Design the worm for the axes of a tilting rotary table, 600 a year. Positions run along its axis from the point nearest the wheel's axis.

- Wheel: bronze, 60 teeth, module 2, 75 mm between axes; its teeth will be cut to suit. Torque up to 150 N m, or 2.5 kN of thrust on the worm.
- Drive end: radial bearing 20 × 42 × 12 from −60 to −48; gear with 19 mm bore from −82 to −60, on a 6 × 6 × 16 key; on one of the two axes an M6 end screw holds it.
- Other end: thrust bearing pair 15 × 32 × 18 from 37.5 to 55.5, held by an M15 × 1 lock nut.
- It goes in through a 42 mm bore.
- Play from wear must come out by shifting the worm endways, up to 2.5 mm inward or 1.5 mm outward, at a fixed centre distance.
- It runs in oil. The shop can't grind threads.

Endways shift can only change the play if the thread's thickness varies. So one flank has a lead 1.5% longer than the mean 6.30 mm and the other 1.5% shorter. The thread thickens toward the thrust bearings, and each millimetre of shift changes the play by 0.03 mm.

The flanks can't be ground after hardening. The worm is therefore turned from 31CrMoV9, each flank is cut at its own lead, and the thread is nitrided, which distorts little, then polished. Only the journals are ground.

The pitch diameter is 29.7 mm and the lead angle 3.86 degrees. The thread is 36 mm long and covers the 31 mm or so over which the wheel's teeth reach past the worm's pitch line. Its 33.7 mm outside passes the 42 mm bore.

The seats step down to both ends, so bearings and gear slide on from outside. The gear's seat ends 0.5 mm inside the gear, so the end screw pulls the gear tight. A relief ends the M15 thread beside the bearings.

CAD program (CadQuery, mm):

```python
"""Worm."""

import math
import cadquery as cq

PITCH = {3: 0.5, 4: 0.7, 5: 0.8, 6: 1, 8: 1.25, 10: 1.5, 13.16: 1.337, 18: 1.5}
TAP_DRILL = {3: 2.5, 4: 3.3, 5: 4.2, 6: 5, 8: 6.8, 10: 8.5, 13.16: 11.8, 18: 16.5}
EDGE = 0.5

WORM_MODULE = 2
WHEEL_TEETH = 60
WORM_CENTRES = 75
LEAD_ANGLE = 3.86
WHEEL_PITCH_D = WORM_MODULE * WHEEL_TEETH / math.cos(math.radians(LEAD_ANGLE))
WORM_PITCH_D = 2 * WORM_CENTRES - WHEEL_PITCH_D
WORM_LEAD = math.pi * WHEEL_PITCH_D / WHEEL_TEETH
DUAL_LEAD, THREAD_TIP, THREAD_HALF, PRESSURE_ANGLE = 0.015, 0.7, 18, 20  # one flank's lead is longer, the other's shorter, by this share
FLANK = math.tan(math.radians(PRESSURE_ANGLE))
THRUST_SEAT = 37.5
SHAFT_D = 19
KEY = (16, 6, 6)
KEY_FLOOR = 6
GEAR_SEAT = -60
GEAR_LENGTH = 22
WORM_KEY_Z = GEAR_SEAT - GEAR_LENGTH / 2
WORM = [
    (SHAFT_D - 0.01, -81.5, -59.5),
    (20.01, -59.5, -48),
    (24, -48, -THREAD_HALF),
    (WORM_PITCH_D + 2 * WORM_MODULE, -THREAD_HALF, THREAD_HALF),
    (24, THREAD_HALF, 30),
    (20, 30, THRUST_SEAT),
    (15, THRUST_SEAT, 61.5),
]
THREAD_RELIEF = (13.5, 53.5, 55.5)
WORM_TAP = (6, 12)


def outline(steps):
    """Points (r, z) along an outside, with the edges that stand out chamfered."""
    points = []
    for k, (d, a, b) in enumerate(steps):
        for z, way, other in ((a, 1, steps[k - 1:k]), (b, -1, steps[k + 1:k + 2])):
            proud = not other or d - other[0][0] > 2.5 * EDGE
            points += [(d / 2 - EDGE, z), (d / 2, z + way * EDGE)][::way] if proud else [(d / 2, z)]
    return points


def worm_flank(side):
    """Lead and middle of the groove that forms a flank (1, -1) or clears the root (0). The thread thickens toward the thrust bearings."""
    return WORM_LEAD * (1 - side * DUAL_LEAD), side * (WORM_LEAD / 4 - 1.25 * WORM_MODULE * FLANK - THREAD_TIP / 2)


start, end = WORM[0][1], WORM[-1][2]
worm = (
    cq.Workplane("XZ")
    .polyline(outline(WORM) + [(0, end), (0, start)])
    .close()
    .revolve(360, (0, 0, 0), (0, 1, 0))
)

relief_d, relief_start, relief_end = THREAD_RELIEF
worm = worm.cut(
    cq.Workplane("XY", origin=(0, 0, relief_start))
    .circle(relief_d / 2 + 5)
    .circle(relief_d / 2)
    .extrude(relief_end - relief_start)
)

root, depth = WORM_PITCH_D / 2 - 1.25 * WORM_MODULE, 2.5 * WORM_MODULE
mouth = THREAD_TIP / 2 + depth * FLANK
for lead, middle in map(worm_flank, (1, -1, 0)):
    groove = (
        cq.Workplane("XZ", origin=(root, 0, middle))
        .polyline([(0, -THREAD_TIP / 2), (depth, -mouth), (depth, mouth), (0, THREAD_TIP / 2)])
        .close()
        .sweep(cq.Wire.makeHelix(lead, lead, root), isFrenet=True)
    )
    for k in range(-4, 4):
        worm = worm.cut(groove.translate((0, 0, k * lead)))

key_seat = (
    cq.Workplane(cq.Plane(origin=(-KEY_FLOOR, 0, WORM_KEY_Z), xDir=(0, 0, 1), normal=(-1, 0, 0)))
    .slot2D(KEY[0], KEY[1])
    .extrude(KEY[2])
)
worm = worm.cut(key_seat)

tap_d, tap_depth = WORM_TAP
shaft_end = cq.Workplane("XY", origin=(0, 0, start))
worm = worm.cut(shaft_end.circle(tap_d / 2).extrude(tap_depth))
worm = worm.cut(shaft_end.circle(TAP_DRILL[tap_d] / 2).extrude(tap_depth + 2 * PITCH[tap_d]))

result = worm
```
